- Closes half of a gripper's front, guides a sliding jaw and keeps a loose cross pin from leaving its slot. One is fitted above the jaws and one, turned over, below.
- Datum: the body's front face and the gripper's axis. The front face is 38 mm wide and reaches 18 mm above the axis.
- Jaw necks, 10 mm high and centred on the axis, slide sideways with 0.015 mm of play above and below. A 0.5 mm radius runs round their roots.
- Body: M3 threads 14 mm and 2.5 mm dowels 8 mm each side of centre, all 13.5 mm up.
- The pin, 5 mm thick, ends 15 mm above the axis. It moves from 14 to 4 mm behind the face in a 5.1 mm slot that is open at the front.
- Fingers pass 6.5 mm ahead of the face.
- A jaw's leg pushes forward with up to 110 N.
- Greased rubbing contact; 400 a year.

The lower edge is a bearing, so the cover is steel, milled from 42CrMo4 and blackened. It is 6 mm thick, which leaves 0.5 mm to the fingers and room to sink the M3 heads. The edge lies 5.015 mm above the axis to give the neck its 0.015 mm. Two dowels hold that height, because screws in clearance holes would not. The edge's rear corner has a 0.8 mm chamfer to clear the radius at the neck's root.

The pin needs a roof that follows its travel. A tongue, 4.8 mm wide and 2 mm thick, reaches 14.5 mm back into the slot with its underside 15.2 mm up. That is 0.2 mm above the pin and covers at least part of its end over the whole stroke, so the pin needs no clip or press fit and comes out once a cover is off.

Everything is symmetrical about the centre plane, so the same piece fits above and below.

The part in build123d (millimetres):

```python
"""Jaw cover."""

import math
from build123d import *

CLEAR = {2.5: 2.9, 3: 3.4, 4: 4.5}  # clearance holes
HEAD_ROOM = {3: 6, 4: 7.5}  # counterbores for ISO 4762 heads
HEAD_SINK = 3.2  # depth of an M3 counterbore
DRILL_POINT = 140
EDGE = 0.3  # broken edges and lead-ins
SLIP = 0.02
GRIP_W = 38
GRIP_H = 36
PIN_L = 30
JAW_PLAY = 0.015  # at each face that slides above and below: the jaws are ground to suit their body
JAW_H = 10
COVER_T, COVER_GAP = 6, JAW_H + 2 * JAW_PLAY
COVER_H = (GRIP_H - COVER_GAP) / 2
COVER_SCREWS, COVER_DOWELS, COVER_DOWEL, COVER_HOLE_Z = 28, 16, 2.5, 13.5
COVER_RELIEF = 0.8  # chamfer that clears the root of the jaws' necks
TONGUE_L, TONGUE_W, TONGUE_T = 14.5, 4.8, 2  # each cover's tongue floors the pin's slot and keeps the pin in
TONGUE_Z = PIN_L / 2 + 0.2
LOW, HIGH = (Align.CENTER, Align.CENTER, Align.MIN), (Align.CENTER, Align.CENTER, Align.MAX)
X = Vector(1, 0, 0)


def pair(distance):
    return -distance / 2, distance / 2


COVER_SUNK = [(COVER_T, y, COVER_HOLE_Z) for y in pair(COVER_SCREWS)]
COVER_PINS = [(0, y, COVER_HOLE_Z) for y in pair(COVER_DOWELS)]


def facing(normal, *points):
    """Places on a face with this outward normal."""
    return [Plane(p, z_dir=normal).location for p in points]


def drilled_hole(d, depth, point=True):
    Cylinder(d / 2, depth, align=HIGH, mode=Mode.SUBTRACT)
    if point:
        with Locations(Pos(0, 0, -depth) * Rot(180, 0, 0)):
            Cone(d / 2, 0, d / 2 / math.tan(math.radians(DRILL_POINT / 2)), align=LOW, mode=Mode.SUBTRACT)


def lead_in(d):
    Cone(d / 2 - 0.1, d / 2 + EDGE, EDGE + 0.1, align=HIGH, mode=Mode.SUBTRACT)


def reamed_hole(d, depth):
    drilled_hole(d, depth, point=False)
    lead_in(d)


def sunk_hole(depth):
    """For an M3 cap screw."""
    drilled_hole(CLEAR[3], depth, point=False)
    drilled_hole(HEAD_ROOM[3], HEAD_SINK, point=False)


with BuildPart() as cover:
    with Locations((0, 0, COVER_GAP / 2)):
        Box(COVER_T, GRIP_W, COVER_H, align=(Align.MIN, Align.CENTER, Align.MIN))
    chamfer(cover.edges().filter_by(Axis.Y).group_by(Axis.Z)[0].sort_by(Axis.X)[0], COVER_RELIEF)
    chamfer(cover.faces().sort_by(Axis.X)[-1].edges(), EDGE)
    with Locations((0, 0, TONGUE_Z)):
        Box(TONGUE_L, TONGUE_W, TONGUE_T, align=(Align.MAX, Align.CENTER, Align.MIN))
    with Locations(*facing(X, *COVER_SUNK)):
        sunk_hole(COVER_T)
    with Locations(*facing(-X, *COVER_PINS)):
        reamed_hole(COVER_DOWEL + SLIP, COVER_T)

result = cover.part
```
